Design the small fitting from which the ring pull of a coffee mill's drawer hangs. Sizes are from the face of the brass plate on which it seats.
- The ring is bent from 2.4 mm wire. It hangs parallel to the drawer's front and swings up for a finger.
- The plate is 2 mm thick, with a 3.2 mm hole and a flat 6.4 mm across. Behind it is 8 mm of cherry.
- Inside the drawer are a 0.5 mm washer and an M3 lock nut, 4 mm high.
- Opening the drawer takes about 4 N.
- The inner end stands among ground coffee, so no leaded metal.
- Nothing may snag a finger.
- 200 a year.

One piece does both jobs: a head that holds the ring and an M3 shank through the front. It is C260 brass, lead-free because the shank's end lies in the coffee, and it is turned, threaded, milled and cross-drilled from bar.

The shank is 16 mm long. Plate, wood, washer and nut take 14.5 mm, so 1.5 mm shows past the nut and the lock engages fully.

The head starts as a 6 mm round, 5.8 mm high, with a domed end that does not snag. Two flats leave it 3 mm thick, so the curved ring can pass through and swing. A round collar, 0.6 mm high, stays at the foot and seats on the plate's flat. The cross hole is 3 mm for the 2.4 mm wire, 2.8 mm above the plate. It leaves 1.5 mm of brass in front of the wire, ample for a 4 N pull.

CAD program (FreeCAD, mm):

```python
"""Eye."""

import math

import FreeCAD as App
import Part
from FreeCAD import Vector

EYE_D, EYE_W, EYE_HOLE, EYE_Z, EYE_COLLAR = 6, 3, 3, 2.8, 0.6
EYE_ROUND = 2.8
EYE_SHANK = 16
EYE_STUD = [(1.1, -EYE_SHANK), (1.5, 0.4 - EYE_SHANK), (1.5, 0)]

top = EYE_Z + EYE_D / 2

# The rounded head and its stud, turned about their own axis
arc_start = Vector(EYE_D / 2 - EYE_ROUND, 0, top)
arc_mid = Vector(
    EYE_D / 2 - EYE_ROUND + EYE_ROUND * math.sqrt(0.5),
    0,
    top - EYE_ROUND + EYE_ROUND * math.sqrt(0.5),
)
arc_end = Vector(EYE_D / 2, 0, top - EYE_ROUND)
arc = Part.Arc(arc_start, arc_mid, arc_end).toShape()
outline = Part.makePolygon(
    [arc_end, Vector(EYE_D / 2, 0, 0)]
    + [Vector(x, 0, z) for x, z in reversed(EYE_STUD)]
    + [Vector(0, 0, -EYE_SHANK), Vector(0, 0, top), arc_start]
)
profile = Part.Face(Part.Wire([arc] + outline.Edges))
eye = profile.revolve(Vector(0, 0, 0), Vector(0, 0, 1), 360)

# Flats on both sides of the head, above the collar
flats = [
    Part.makeBox(EYE_D, 2 * EYE_D, EYE_D, Vector(x, -EYE_D, EYE_COLLAR))
    for x in (-EYE_W / 2 - EYE_D, EYE_W / 2)
]

# The hole through the flats
hole = Part.makeCylinder(
    EYE_HOLE / 2, 2 * EYE_D, Vector(-EYE_D, 0, EYE_Z), Vector(1, 0, 0)
)

result = eye.cut(flats).cut(hole).removeSplitter()
Part.show(result)
```
